A wire feeder of about 5.5 kg rides on top of a robot's upper arm. Your piece carries it there. Datum: your underside; x runs to the rear along the arm's middle, y across.

Below are four insulating posts, 20 mm across and 8 mm high, at x = -44 and 178, y = ±37; between them the arm's top lies 23 mm under you. An M8 screw comes down through each, inside an insulating sleeve of 12 mm diameter. The feeder's foot, 124 x 52 mm, has M8 threads underneath at x = 10 and 110, y = -8 and 22. The feeder's motor, 128 mm across, hangs over the near side from y = -32 to -78; its centre is at x = 180, 117 mm up. The flanges that join it to the gear case are 146 mm across, from y = -12 to -32.

An M12 panel socket for a sensor goes in at x = -20, y = 0. The arm starts and stops hard all day, in spatter. The screws must stay within reach with the feeder on. 400 a year.

This is a sheet job: 3 mm DC01, laser-cut, with both sides folded up on the brake and then painted. The folded sides make a channel 124 mm wide, which stiffens the floor against the feeder's swing.

The sides run only from x = -31 to 168. The floor goes on beyond them as tabs 100 mm wide, and the four post screws lie there, clear of the folded sides. With the feeder on, an angled key reaches them; the motor leaves 39 mm over the middle of the nearest head, and its flange 30 mm over that head's inner edge. Their holes are cut at 12.5 mm, for the 12 mm insulating sleeves. Paint narrows them by 0.1 to 0.2 mm, so a sleeve wouldn't go into a hole cut at 12 mm; at 12.5 mm it keeps 0.3 to 0.4 mm of play. The feeder is screwed on from below through 9 mm holes before the tray goes onto the arm.

At the front the sides are 64 mm high. That height at the rear would hit the motor, whose body comes down to 53 mm, so they slope to 27 mm. The socket has a 12.2 mm hole in the floor. A 32 mm hole in the near side is closed with a plug.

CAD program (CadQuery, mm):

```python
"""Feeder tray. z = 0 is its underside."""

import cadquery as cq

CLEAR = {2: 2.4, 2.5: 2.9, 3: 3.4, 4: 4.5, 5: 5.5, 6: 6.6, 8: 9, 10: 11, 12: 13.5, 16: 18}
FEEDER_PADS = (-44, 178)
FEEDER_PAD_Y = 37
SENSOR_PLUG_X, SENSOR_PLUG_HOLE = -20, 12.2  # the shock sensor's plug on the tray
TRAY_BUSH_HOLE = 12.5  # for a 12 mm sleeve; paint takes up to 0.2
TRAY_T = 3
TRAY_W = 124
TRAY_X = (-58, 192)
TRAY_TAB_W = 100
TRAY_SIDE = [(-31, 0), (168, 0), (168, 27), (-17, 64)]  # x, height above the tray's underside
TRAY_PLUG = (6, 34, 32)  # x, height, hole
FEEDER_BOLTS = [(x, y) for x in (10, 110) for y in (-8, 22)]

FEEDER_PAD_SPOTS = [(x, way * FEEDER_PAD_Y) for x in FEEDER_PADS for way in (1, -1)]


def tray_tabs():
    return (
        cq.Workplane("XY")
        .center(sum(TRAY_X) / 2, 0)
        .rect(TRAY_X[1] - TRAY_X[0], TRAY_TAB_W)
        .extrude(TRAY_T)
        .edges("|Z")
        .fillet(6)
    )


(x0, _), (x1, _), *_ = TRAY_SIDE
half = TRAY_W / 2
channel = [(-half, 70), (-half, 0), (half, 0), (half, 70), (half - TRAY_T, 70), (half - TRAY_T, TRAY_T), (TRAY_T - half, TRAY_T), (TRAY_T - half, 70)]
side = cq.Workplane("XZ").polyline([*TRAY_SIDE, (x0, 2 * TRAY_T)]).close().extrude(half, both=True)

tray = (
    cq.Workplane("YZ", origin=(x0, 0, 0))
    .polyline(channel)
    .close()
    .extrude(x1 - x0)
    .edges("|X")
    .edges(">>Z[1]")
    .fillet(TRAY_T)
    .edges("|X")
    .edges("<<Z")
    .fillet(2 * TRAY_T)
    .intersect(side)
    .union(tray_tabs())
)
tray = (
    tray.copyWorkplane(cq.Workplane("XY", origin=(0, 0, TRAY_T)))
    .pushPoints(FEEDER_PAD_SPOTS)
    .hole(TRAY_BUSH_HOLE, TRAY_T)
    .pushPoints(FEEDER_BOLTS)
    .hole(CLEAR[8], TRAY_T)
    .pushPoints([(SENSOR_PLUG_X, 0)])
    .hole(SENSOR_PLUG_HOLE, TRAY_T)
)
tray = (
    tray.copyWorkplane(cq.Workplane("XZ", origin=(0, -half, 0)))
    .pushPoints([TRAY_PLUG[:2]])
    .hole(TRAY_PLUG[2], TRAY_T)
)

result = tray
```
